Formed plastic covers, 3 mm thick, hang round the base of a hospital cart, and 14 points on its 5 mm steel floor plate hold them. At each point a post must present a level seat 15 mm above the plate and take an M5 shoulder screw from above, with 8 mm of thread. The screw's 6 mm shoulder has to land on the post, not on the plastic. The cover's hole is 8 mm, and the cover slides up to 1 mm any way as it warms. The plate has a 10.3 mm hole at each point to locate the post, which is fixed for good before painting. Loads are the cover's weight and the knocks of passing beds. 5,600 are needed a year, for dry indoor use.

At 5,600 a year a round post comes straight off bar in a lathe. I choose S235 over free-cutting steel because the post is welded to the plate, and the sulphur and lead that help cutting make welds crack.

The seat is 18 mm across. Round the cover's 8 mm hole that leaves a ring 5 mm wide, and still 4 mm on the narrow side when the cover has slid its full 1 mm. A 10 mm spigot, 3 mm long, drops into the plate's hole and places the post without a jig; its end is chamfered by 0.5 mm.

The M5 thread runs right through, 18 mm in all, so it can be tapped in one pass and has no blind end to collect chips. The screw's shoulder rests on the rim round the thread.

CAD program (build123d, mm):

```python
"""Cover spacer. Welded on the main plate; a lower cover lies on its whole face."""

from build123d import *

UP = (Align.CENTER, Align.CENTER, Align.MIN)
DOWN = (Align.CENTER, Align.CENTER, Align.MAX)
LEDGE_Z = 178
COVER_WALL = 3
COVER_BOSS = 18
BOSS_SPIGOT = (10, 3)
PLATE_T = 5
PLATE_Z = 155
FLOOR = PLATE_Z + PLATE_T
BOSS_H = LEDGE_Z - COVER_WALL - FLOOR

with BuildPart() as boss:
    Cylinder(COVER_BOSS / 2, BOSS_H, align=UP)
    Cylinder(BOSS_SPIGOT[0] / 2, BOSS_SPIGOT[1], align=DOWN)
    chamfer(boss.edges().group_by(Axis.Z)[0], 0.5)
    Hole(2.5)

result = boss.part
```
